A return filter stands on an oil tank's lid. Its head takes in the oil, carries the bowl and is closed by a cover; one person changes the filter from above. Heights are from the lid's top, x and y from the filter's axis.
- Lid: hole 69, gasket 1 thick, M6 nuts beneath at x = ±45. Their screws, with washers 12 x 1.6 under the heads, must come out upward.
- Bowl: 52.6 outside, lifts out upward. Its collar, 57.6 x 4, hangs on a 1 mm gasket with its underside at 3.
- Cover: underside at 44, spigot 57.6 x 5, O-ring 60 x 3 squeezed endways, M5 screws at x and y = ±31.5.
- Return fitting: G1/2 stud along y, shoulder at y = 44, height 22, hexagon 27.
- Oil at 3 bar, up to 60 °C; a spring adds 47 N under the cover.
- 300 a year, with little money for tooling.

At 300 a year a sand pattern is affordable where a die is not, so the head is cast in A356 and machined where it seals or fits. It is cast lying on its side. The space between foot and top plate then opens sideways, with 2° of draft, and only the bore needs a core.

- The 58 bore ends in a ledge at 2, over a 53 throat. The ledge carries the bowl's gasket and collar, and the bowl lifts straight out.
- A 68 spigot centres the head in the lid's hole.
- The port opens into the bore from 11.5 to 32.5, between the collar's top at 7 and the cover's spigot at 39.
- A recess 2.4 deep squeezes the cover's 3 mm O-ring by 0.6. As it seals on its face, it doesn't grip the cover.
- The top plate is 77 square. The M6 heads, 10 across, pass it with 45 − 5 − 38.5 = 1.5 to spare, and their washers, 12 across, with 45 − 6 − 38.5 = 0.5.
- The barrel's wall is 6. Oil and spring lift the cover with 0.3 × 3421 + 47 = 1.07 kN, shared by four M5 threads.

CAD program (build123d, mm):

```python
"""Filter head."""

from math import radians, tan
from build123d import *

G14 = (13.16, 1.337)
G12 = (20.96, 1.814)
G34 = (26.44, 1.814)
M5 = (5, 0.8)
TAP_DEPTH = {G14: 15.5, G12: 18.5, G34: 20.5}  # with two pitches for the tap's lead
TAP_DRILL = {G14: 11.8, G12: 19, G34: 24.5}
CLEAR = {3: 3.4, 4: 4.5, 5: 5.5, 6: 6.6, 8: 9, 10: 11, 16: 18.5}
GASKET_T = 1
FILTER_FLANGE_D = 88
FILTER_FLANGE_TOP = 7
FILTER_EAR_R = 7
FILTER_CENTRES = 90
FILTER_BOLTS = [(s * FILTER_CENTRES / 2, 0) for s in (-1, 1)]
HEAD_D = 70
HEAD_TOP = 44
HEAD_PLATE_T = 8
FILTER_COVER_W = 77
FILTER_COVER_R = 7
FILTER_SCREWS = [(i * (FILTER_COVER_W / 2 - FILTER_COVER_R), k * (FILTER_COVER_W / 2 - FILTER_COVER_R)) for i in (-1, 1) for k in (-1, 1)]
HEAD_BORE = 58
HEAD_THROAT = 53
HEAD_LEDGE_Z = 2
HEAD_SPIGOT_D = 68
HEAD_SPIGOT_L = 12
HEAD_DRAFT, HEAD_FILLET, HEAD_LEAD_IN, EAR_PAD_X, EAR_PAD_Z = 2, 2.5, 1, 39, 6
FILTER_PORT_Y, FILTER_PORT_Z, FILTER_PAD_W, FILTER_PAD_TOP = 44, 22, 32, 35.5
COVER_RING_BORE, COVER_RING_CORD, COVER_RING_ROOM = 60, 3, 2.4
UP = (Align.CENTER, Align.CENTER, Align.MIN)
CUT = Mode.SUBTRACT
PX = (1, 0, 0)
PY = (0, 1, 0)
PZ = (0, 0, 1)


def facing(at, way, x=None):
    """A place whose z points along way."""
    return Location(Plane(at, x_dir=x or (PY if way[0] else PX), z_dir=way))


FILTER_PORT = facing((0, FILTER_PORT_Y, FILTER_PORT_Z), PY, PZ)


def rod(d, z0, z1, mode=Mode.ADD):
    with Locations((0, 0, min(z0, z1))):
        Cylinder(d / 2, abs(z1 - z0), align=UP, mode=mode)


def bore(d, z0, z1):
    rod(d, z0, z1, CUT)


def circles_at(part, z, d=None):
    """The round edges at a height, or only that of diameter d."""
    return [e for e in part.edges().filter_by(GeomType.CIRCLE) if abs(e.arc_center.Z - z) < 1e-3 and (d is None or abs(2 * e.radius - d) < 1e-3)]


def brick(xs, ys, zs, mode=Mode.ADD):
    with Locations((sum(xs) / 2, sum(ys) / 2, sum(zs) / 2)):
        Box(*(abs(b - a) for a, b in (xs, ys, zs)), mode=mode)


def rounded(w, h, r, z=0, y=0):
    with BuildSketch(Plane.XY.offset(z)) as outline:
        with Locations((0, y)):
            RectangleRounded(w, h, r)
    return outline.sketch


def filter_foot(z):
    with BuildSketch(Plane.XY.offset(z)) as outline:
        Circle(FILTER_FLANGE_D / 2)
        SlotCenterToCenter(FILTER_CENTRES, 2 * FILTER_EAR_R)
    return outline.sketch


def filter_square(z):
    return rounded(FILTER_COVER_W, FILTER_COVER_W, FILTER_COVER_R, z)


def filter_slab(z0, z1, draft):
    """The room between two heights at the parting, which narrows to both sides by the draft."""
    far = FILTER_COVER_W
    fall = far * tan(radians(draft))
    with BuildPart(mode=Mode.PRIVATE) as p:
        with BuildSketch(Plane.YZ):
            Polygon((-far, z0 + fall), (0, z0), (far, z0 + fall), (far, z1 - fall), (0, z1), (-far, z1 - fall), align=None)
        extrude(amount=far, both=True)
    return p.part


def filter_waist():
    """The room between the head's foot and its top plate, round the barrel and the pad."""
    with BuildPart(mode=Mode.PRIVATE) as p:
        add(filter_slab(FILTER_FLANGE_TOP + FILTER_FLANGE_D / 2 * tan(radians(HEAD_DRAFT)), HEAD_TOP - HEAD_PLATE_T, -HEAD_DRAFT))
        with BuildSketch() as barrel:
            Circle(HEAD_D / 2)
            add(filter_pad(0, 2 * FILTER_COVER_W))
            fillet(barrel.vertices().filter_by_position(Axis.Y, 1, HEAD_D / 2), 2 * HEAD_FILLET)
        extrude(amount=HEAD_TOP, mode=CUT)
        fillet([e for e in p.edges(Select.NEW) if e.bounding_box().size.Z < HEAD_PLATE_T and abs(e.center().X) < HEAD_D / 2], HEAD_FILLET)
    return p.part


def filter_pad(z, length=FILTER_PORT_Y):
    """The pad that takes the port, seen from above."""
    with BuildSketch(Plane.XY.offset(z)) as outline:
        Trapezoid(FILTER_PAD_W + 2 * FILTER_PORT_Y * tan(radians(HEAD_DRAFT)), length, 90 - HEAD_DRAFT, align=(Align.CENTER, Align.MIN))
    return outline.sketch


with BuildPart() as p:
    extrude(filter_foot(GASKET_T), FILTER_PORT_Z - GASKET_T)
    extrude(filter_square(HEAD_TOP), FILTER_PORT_Z - HEAD_TOP)
    extrude(filter_pad(GASKET_T), FILTER_PAD_TOP - GASKET_T)
    add(filter_waist(), mode=CUT)
    rod(HEAD_SPIGOT_D, GASKET_T - HEAD_SPIGOT_L, GASKET_T)
    with Locations(FILTER_PORT):  # G1/2 port
        bore(G12[0], -TAP_DEPTH[G12], 0)
        bore(TAP_DRILL[G12], -FILTER_PORT_Y, 0)
    chamfer(circles_at(p, GASKET_T - HEAD_SPIGOT_L), HEAD_LEAD_IN)
    bore(HEAD_THROAT, GASKET_T - HEAD_SPIGOT_L, HEAD_TOP)
    bore(HEAD_BORE, HEAD_LEDGE_Z, HEAD_TOP)  # the bowl hangs on this ledge
    bore(COVER_RING_BORE + 2 * COVER_RING_CORD, HEAD_TOP - COVER_RING_ROOM, HEAD_TOP)  # a face seal, which lets the cover go
    with PolarLocations(0, 2):  # flats for the washers
        brick((EAR_PAD_X, FILTER_CENTRES), (-HEAD_D / 2, HEAD_D / 2), (EAR_PAD_Z, FILTER_PORT_Z), CUT)
    with Locations(*FILTER_BOLTS):
        bore(CLEAR[6], GASKET_T, EAR_PAD_Z)
    with Locations(*FILTER_SCREWS):
        bore(M5[0], FILTER_PORT_Z, HEAD_TOP)

result = p.part
```
